At the outer joint of a tendon-driven finger, a 0.5 mm cord makes one full turn round this part, so that two strands lie side by side, and must act at 3 mm from the joint's axis through 90 degrees of bend. The part turns freely on a bronze bush of 4.02 mm, in a space 2.3 mm wide between a blade and a fork's cheek; a wall stands 5 mm from the axis, and slack cord must not slip between it and the part. The motor pulls the cord with up to 89 N; when a closed finger is forced open, the pull can rise to 140 N before the drive slips. A hundred are needed each year, and the joints run dry and unsealed indoors.

A cord at 3 mm radius needs a groove root of 2.75 mm, half a cord less. The groove is 1.1 mm wide, just enough for two strands of 0.5 mm, and two 0.5 mm flanges bring the width to 2.1 mm. That leaves 0.2 mm of side play.

The rim is 9.6 mm in diameter. It passes the wall with 0.2 mm of gap, less than half a cord, so slack can't climb out there.

At 90 degrees of bend the two strands press the pulley on its bush with 89 x 1.41 = 126 N from the motor, and with 140 x 1.41 = 197 N when the finger is forced open. Over a 4.1 x 2.1 mm bore that is about 15 MPa and at worst 23 MPa, which stainless steel on bronze takes at this slow motion. Only 0.7 mm of metal remains under the groove, a further reason for steel. Type 303 turns well, and groove, bore and faces come from one chucking.

CAD program (CadQuery, mm):

```python
"""Outer pulley."""

import cadquery as cq

BUSH_D = 4
ROPE_D = 0.5
OUTER_ARM = 3
OUTER_RIM = 4.8
PULLEY_W = 2.1
PULLEY_BORE = BUSH_D + 0.1


def sheave(arm, rim, bore):
    """Half section of a pulley whose groove takes two turns of rope."""
    root, half, groove = arm - ROPE_D / 2, PULLEY_W / 2, 0.55
    return [(bore / 2, -half), (rim, -half), (rim, -groove), (root, -groove), (root, groove), (rim, groove), (rim, half), (bore / 2, half)]


OUTER_PULLEY = sheave(OUTER_ARM, OUTER_RIM, PULLEY_BORE)

result = cq.Workplane("XZ").polyline(OUTER_PULLEY).close().revolve(360, (0, 0, 0), (0, 1, 0))
```
